The head carriage of a disk drive steps 0.1875 mm at a time along two parallel shafts. One design of shaft serves both places.

Distances run forward from the rear face of the drive's rear wall:

- Rear wall: 1.2 mm thick, hole 2.5 mm. A 0.15 mm spring plate lies on its rear face, with a fork 1.9 mm wide that must keep the shaft from sliding out.
- Front: a notch 2.47 mm wide in a tab from 52.8 to 54.0 mm; a spring presses the shaft down into it.
- Disk stop at 54.9 mm; drive's rear end 2.8 mm behind the wall face.
- Carriage: glass-filled resin, sliding about 15 mm. It runs on one shaft in reamed 2.5 mm bores, lightly oiled; on the other an open fork with a 2.6 mm gap only keeps it level.
- Load: about 1 N across the shaft.
- Sag under 0.02 mm.
- 5 to 50 °C.
- 600,000 a year.

Glass fibres in the carriage would wear a soft shaft, so I take 420 stainless steel, hardened to 52 HRC. It also needs no plating, which would upset the fit.

The diameter is 2.47 mm: it fills the front notch and leaves 0.03 mm in the carriage's bores. Over 52.8 mm between supports, 1 N at the middle bends it by 52.8³ / (48 x 200,000 x 1.83) = 0.008 mm, under half of what is allowed.

The shaft is 56 mm long. A groove near the rear end, 1.7 mm across and 0.8 mm wide, takes the fork. It is much wider than the 0.15 mm plate, so the shaft can float by 0.65 mm. That does no harm, because the carriage's position does not depend on it, and even fully forward the shaft stays short of the disk stop.

Blanks are cropped from wire, hardened, and then ground together with the groove, so that hardening cannot spoil the size. Both ends are chamfered to enter the bores.

CAD program (FreeCAD, mm):

```python
"""Guide shaft, drawn upright: z = 0 is its front end, and z runs toward the drive's rear.

The X values count from the drive's rear end, negative toward the front.
"""

import FreeCAD as App
import Part
from FreeCAD import Vector

REAR_WALL_X = -2.8
SHAFT_D = 2.47
SHAFT_X = (-57.2, -1.2)
GROOVE_D, GROOVE_W, GROOVE_AT = 1.7, 0.8, REAR_WALL_X - 0.3 - SHAFT_X[0]  # for the spring plate's fork

length = SHAFT_X[1] - SHAFT_X[0]

groove_base = Vector(0, 0, GROOVE_AT)
groove = Part.makeCylinder(SHAFT_D, GROOVE_W, groove_base).cut(
    Part.makeCylinder(GROOVE_D / 2, GROOVE_W, groove_base)
)

shaft = Part.makeCylinder(SHAFT_D / 2, length)
end_edges = [e for e in shaft.Edges if isinstance(e.Curve, Part.Circle)]

result = shaft.makeChamfer(0.3, end_edges).cut(groove)
Part.show(result)
```
